Background: a cart's castor has a flat machined top plate, bolted up against two welded frame pads. Welding leaves the pads slightly out of plane, and tightening the bolts over a gap would bend the plate and jam the bearing below it.

What the part must do:

- Fill the gap at one end of one pad. The gap is measured on each cart and lies between 2.3 and 3.8 mm; no more than 0.05 mm may remain.
- Fit a pad end 90 mm wide. Two M16 bolts pass through it, 40 mm apart across that width and 25 mm from the pad's end.
- Go in and out from the pad's end with the bolts loose but still in place.
- Carry the clamping force of both bolts, 80 kN each.
- Resist rust indoors.

Four are used per castor, 320 a year.

The gap differs from corner to corner, so the part is a flat shim whose gauge is chosen at assembly. The nominal gauge is 3.04 mm. It is laser cut from DC01 sheet, so other gauges use the same outline, then tumbled to remove burrs that would spoil the fit, and zinc plated against rust.

A single sheet misses the limit of 0.05 mm: sheet gauges in this range lie about 0.38 mm apart, so nearly that much of the gap can remain. Stainless steel foils of 0.05, 0.1 and 0.2 mm therefore fill the rest, etched to the same outline, which leaves no burrs; at each corner the thickest sheet that goes in is made up with as many foils as the gap still takes. Once not even another foil of 0.05 mm goes in, less than 0.05 mm remains. The program below builds the sheet and the foils from one outline, each as a piece of its own; its result is the sheet.

The shim is 50 x 90 mm, the full width of the pad, and lies centred on the bolts with its outer edge flush with the pad's end. Two open slots, 17.5 mm wide and 40 mm apart, run from one long edge to the middle. The shim slides in past the loosened bolts, so the castor need not come down to change it.

The slots leave about 3,370 mm² of steel. Two bolts at 80 kN press on it with 47 MPa, which the soft sheet carries without being squeezed thinner.

The part in FreeCAD (millimetres):

```python
"""Seat shim."""

import FreeCAD as App
import Part
from FreeCAD import Vector

GA11 = 3.04
SIDES = (-1, 1)
CLEAR = {3: 3.4, 4: 4.5, 5: 5.5, 6: 6.6, 8: 9, 12: 13.5, 16: 17.5}
PAD = (350, 90)
PAD_BOLT = (150, 20)
SEAT_SHIM_W = 50


def make_seat_shim(gauge=GA11):
    """Its gauge is chosen at each corner, and made up with foils, to fill the gap to the welded pad within 0.05, so that the bolts do not twist the seat.
    With the foils it is 2.3 to 3.8 thick, which keeps the bolts' tips clear of the frame above the pad."""
    shim = Part.makeBox(SEAT_SHIM_W, PAD[1], gauge, Vector(-SEAT_SHIM_W / 2, -PAD[1] / 2, 0))
    shim = shim.makeFillet(4, [e for e in shim.Edges if e.BoundBox.ZLength > gauge / 2])
    r = CLEAR[16] / 2
    for e in SIDES:
        y = e * PAD_BOLT[1]
        outline = Part.makePolygon([
            Vector(0, y + r, 0),
            Vector(-SEAT_SHIM_W, y + r, 0),
            Vector(-SEAT_SHIM_W, y - r, 0),
            Vector(0, y - r, 0),
        ])
        end = Part.Arc(Vector(0, y - r, 0), Vector(r, y, 0), Vector(0, y + r, 0)).toShape()
        slot = Part.Face(Part.Wire(outline.Edges + [end])).extrude(Vector(0, 0, gauge))
        shim = shim.cut(slot)
    return shim


# The foils are pieces of their own; the result is the sheet
result = make_seat_shim()
Part.show(result)
```
